- Foot of a screw driving robot: carries its column and lets the cables in. 120 a year.
- Datum: column centre on the cell's bed, x forward.
- Bed: M8 anchors at x = 120, -47 and -120, y = ±104. The cell bolts down three of these six: (120, -104), (-47, 104) and (-120, 104).
- Column foot at z = 154, about 184 wide, from x = -114 to 101. It has M8 threads at (-58, ±52) and (12, ±56), and 6 mm dowels standing 8 mm proud at (40, ±40).
- Cables rise into the column round x = -22. Ten more, up to 6.5 mm thick, rise side by side at x = 107 to a cable chain, within 27 mm of the centre line.
- A connector panel, 96 x 84 mm, sits at the back, 84 mm up, on M4 screws at ±43 and ±36 mm. Its sockets reach inward.
- Worst load: 270 N m of tilt and 90 N m of twist.
- Stay within 320 x 280 mm. Indoors, some metal dust.

The part must be a hollow stand 154 mm high with a flat top. Milled from solid it would start as a 26 kg block, so I sand cast it in A356, mill the seats and paint it.

- The body flares from a 268 x 236 mm flange to the column's outline. Walls are 9 mm at the top of the flare and about 11 at its foot, 7 round the anchors' hollows and about 5 round the swell in front. The deck is 12, and the column's screws clamp it from inside.
- A 5 mm relief underneath leaves four corner pads, so it can't rock on its middle. All anchors pass through them.
- The anchor rows are 208 mm apart: 270 N m makes 1.3 kN, little even for one M8. Hollows of 12 mm radius give the heads room.
- One dowel has a round hole. The other has an 8 x 6.03 mm slot pointing at the first, which stops rotation but takes up scatter in their distance.
- The chain's slot, 10 x 62 mm with room for a rubber edge, lies in front of the column's outline, so the front swells out round it.
- The thick deck is fed through thinner walls and needs chills. The first casting should be sectioned there.

CAD program (CadQuery, mm):

```python
"""Base."""

from math import radians, tan
import cadquery as cq

BASE_H = 154  # bed to the column's foot
CLEAR = {2: 2.4, 3: 3.4, 4: 4.5, 5: 5.5, 6: 6.6, 8: 9}
SINK = {3: 6.5, 4: 8, 5: 9.5, 6: 11, 8: 15}
FLANGE_L, FLANGE_W, FLANGE_H, FLANGE_R = 268, 236, 26, 22
BASE_WALL, BASE_DECK, BASE_DOWEL_DEPTH, SPOT_FACE, DRAFT = 9, 12, 9, 2, 2
ANCHORS = [(x, s * 104) for x in (120, -47, -120) for s in (-1, 1)]
SCOOP_R = 12  # hollows over the anchor bolts
FOOT_RELIEF, FOOT_GAP_X, FOOT_GAP_Y = 5, (-25, 80), 77
BASE_PLAN = [(-131, 0), (-131, 34), (-131, 68), (-129, 98), (-113, 113), (-84, 115), (-52, 115), (-20, 115), (14, 115), (48, 115), (82, 115), (113, 113), (129, 98), (131, 68), (131, 34), (131, 0)]
COLUMN_PLAN = [(-114, 0), (-114, 24), (-114, 47), (-109, 66), (-95, 75.5), (-72, 82), (-48, 87.5), (-22, 91), (4, 92), (30, 92), (53, 92), (72, 89), (87, 75), (98, 53), (101, 27), (101, 0)]
DUCT_X, DUCT_L, DUCT_W, DUCT_R = 96, 42, 78, 13  # the swell in front, under the cable chain
CHAIN_SLOT = (107, 10, 62, 4.5)
DECK_HOLE = (-22, 56)  # x, diameter
PANEL_W, PANEL_H, PANEL_Z = 96, 84, 84  # connector panel in the back
PANEL_WINDOW, PANEL_SEAT = (76, 64), 2
PANEL_HOLES = [(u * 43, v * 36) for u in (-1, 1) for v in (-1, 1)]
SPINE_BOLTS = [(x, s * y) for x, y in ((-58, 52), (12, 56)) for s in (-1, 1)]
SPINE_DOWELS, SPINE_DOWEL_D = [(40, -40), (40, 40)], 6
SPINE_DOWEL_SLOT = (8, SPINE_DOWEL_D + 0.03)  # for the second dowel: length, width
BACK_SLOPE = (COLUMN_PLAN[0][0] - BASE_PLAN[0][0]) / (BASE_H - FLANGE_H)
PANEL_ON_BASE = cq.Workplane(
    cq.Plane(
        origin=(BASE_PLAN[0][0] + BACK_SLOPE * (PANEL_Z - FLANGE_H), 0, PANEL_Z),
        xDir=(0, -1, 0),
        normal=(-1, 0, BACK_SLOPE),
    )
).workplane(offset=-PANEL_SEAT)


def level(z, x=0):
    return cq.Workplane("XY", origin=(x, 0, z))


def rounded(length, width, radius):
    return cq.Sketch().rect(length, width).vertices().fillet(radius)


def skin(rows, wall=0):
    """A smooth solid through level outlines (z, half outline). With wall: the room inside, that much narrower."""
    sections, knots = [], None
    for z, outline in rows:
        half = [cq.Vector(x, y, z) for x, y in outline]
        loop = [*half, *(cq.Vector(p.x, -p.y, p.z) for p in half[-2:0:-1])]
        steps = [b - a for a, b in zip(loop, loop[1:] + loop[:1])]
        ahead = [step.normalized() for step in steps]
        knots = knots or [float(sum(step.Length for step in steps[:k])) for k in range(len(loop) + 1)]
        loop = [p + (ahead[k] + ahead[k - 1]).normalized().cross(cq.Vector(0, 0, 1)) * wall for k, p in enumerate(loop)]
        curve = cq.Edge.makeSpline(loop, periodic=True, parameters=knots)
        ways = [cq.Vector(curve._geomAdaptor().DN(knot, 1)) for knot in knots]
        stretches = [
            cq.Edge.makeSpline((loop * 2)[k:k + 4], tangents=[ways[k], ways[k + 3]], parameters=knots[k:k + 4], scale=False)
            for k in range(0, len(loop), 3)
        ]
        sections.append(cq.Wire.assembleEdges(stretches))
    return cq.Workplane(obj=cq.Solid.makeLoft(sections))


def base_flare(z0, z1, widest, wall=0):
    """Runs straight from the base's outline at the height widest to the column's at the top, cut off at z0 and z1."""
    def plan(z):
        t = (z - widest) / (BASE_H - widest)
        return [(a + (c - a) * t, b + (d - b) * t) for (a, b), (c, d) in zip(BASE_PLAN, COLUMN_PLAN)]

    return skin([(z0, plan(z0)), (z1, plan(z1))], wall)


def scoops(radius, top_radius, bottom):
    cone = cq.Solid.makeCone(radius, top_radius, BASE_H)
    return level(bottom).pushPoints(ANCHORS).eachpoint(lambda loc: cone.moved(loc), True)


def base_room(stock):
    duct = (
        level(40, DUCT_X)
        .placeSketch(rounded(DUCT_L - 6, DUCT_W - 8, DUCT_R - 6))
        .extrude(BASE_H - BASE_DECK - 40, taper=DRAFT / 2)
    )
    return (
        base_flare(-stock, BASE_H - BASE_DECK, 12, BASE_WALL)
        .faces(">Z").edges().fillet(4)
        .union(duct)
        .cut(scoops(SCOOP_R + BASE_WALL - 3, SCOOP_R + BASE_WALL + 2.5, -5))
    )


def base_body():
    """The outside as it leaves the sand."""
    spread = FLANGE_H * tan(radians(DRAFT / 2))
    duct = (
        level(40, DUCT_X)
        .placeSketch(rounded(DUCT_L + 4, DUCT_W + 4, DUCT_R + 2))
        .extrude(BASE_H - 40, taper=DRAFT / 2)
    )
    return (
        level(0)
        .placeSketch(rounded(FLANGE_L + 2 * spread, FLANGE_W + 2 * spread, FLANGE_R + spread))
        .extrude(FLANGE_H, taper=DRAFT / 2)
        .faces(">Z").edges().fillet(1.5)
        .union(base_flare(FLANGE_H - 1, BASE_H, FLANGE_H))
        .union(duct)
        .cut(scoops(SCOOP_R, SCOOP_R + BASE_H * tan(radians(DRAFT)), FLANGE_H))
    )


base = base_body().cut(base_room(1))

# feet and anchor bolts
base = (
    base
    .copyWorkplane(level(0, sum(FOOT_GAP_X) / 2))
    .rect(FOOT_GAP_X[1] - FOOT_GAP_X[0], 2 * FLANGE_W).cutBlind(FOOT_RELIEF)
    .copyWorkplane(level(0))
    .rect(2 * FLANGE_L, 2 * FOOT_GAP_Y).cutBlind(FOOT_RELIEF)
    .copyWorkplane(level(FLANGE_H))
    .pushPoints(ANCHORS).hole(CLEAR[8], FLANGE_H)
)

# A round hole for the first dowel, and for the second a slot that points at it:
# the slot stops the turn, and takes up the scatter of their distance.
base = (
    base
    .copyWorkplane(level(BASE_H))
    .pushPoints(SPINE_BOLTS).hole(CLEAR[8], BASE_DECK)
    .copyWorkplane(level(BASE_H - BASE_DECK))
    .pushPoints(SPINE_BOLTS).circle(SINK[8] / 2).cutBlind(SPOT_FACE)
    .copyWorkplane(level(BASE_H))
    .pushPoints(SPINE_DOWELS[:1]).hole(SPINE_DOWEL_D, BASE_DOWEL_DEPTH)
    .copyWorkplane(level(BASE_H))
    .pushPoints(SPINE_DOWELS[1:]).slot2D(*SPINE_DOWEL_SLOT, 90).cutBlind(-BASE_DOWEL_DEPTH)
    .copyWorkplane(level(BASE_H))
    .pushPoints([(DECK_HOLE[0], 0)]).cskHole(DECK_HOLE[1], DECK_HOLE[1] + 2, 90, BASE_DECK)
    .copyWorkplane(level(BASE_H, CHAIN_SLOT[0]))
    .placeSketch(rounded(*CHAIN_SLOT[1:])).cutBlind(-BASE_DECK - 1)
)

# connector panel
base = (
    base
    .copyWorkplane(PANEL_ON_BASE)
    .placeSketch(rounded(PANEL_W + 2, PANEL_H + 2, 6)).cutBlind(2 * PANEL_SEAT)
    .copyWorkplane(PANEL_ON_BASE)
    .placeSketch(rounded(*PANEL_WINDOW, 6)).cutBlind(-BASE_WALL - 1)
    .copyWorkplane(PANEL_ON_BASE)
    .pushPoints(PANEL_HOLES).hole(4, BASE_WALL + 1)
)

result = base
```
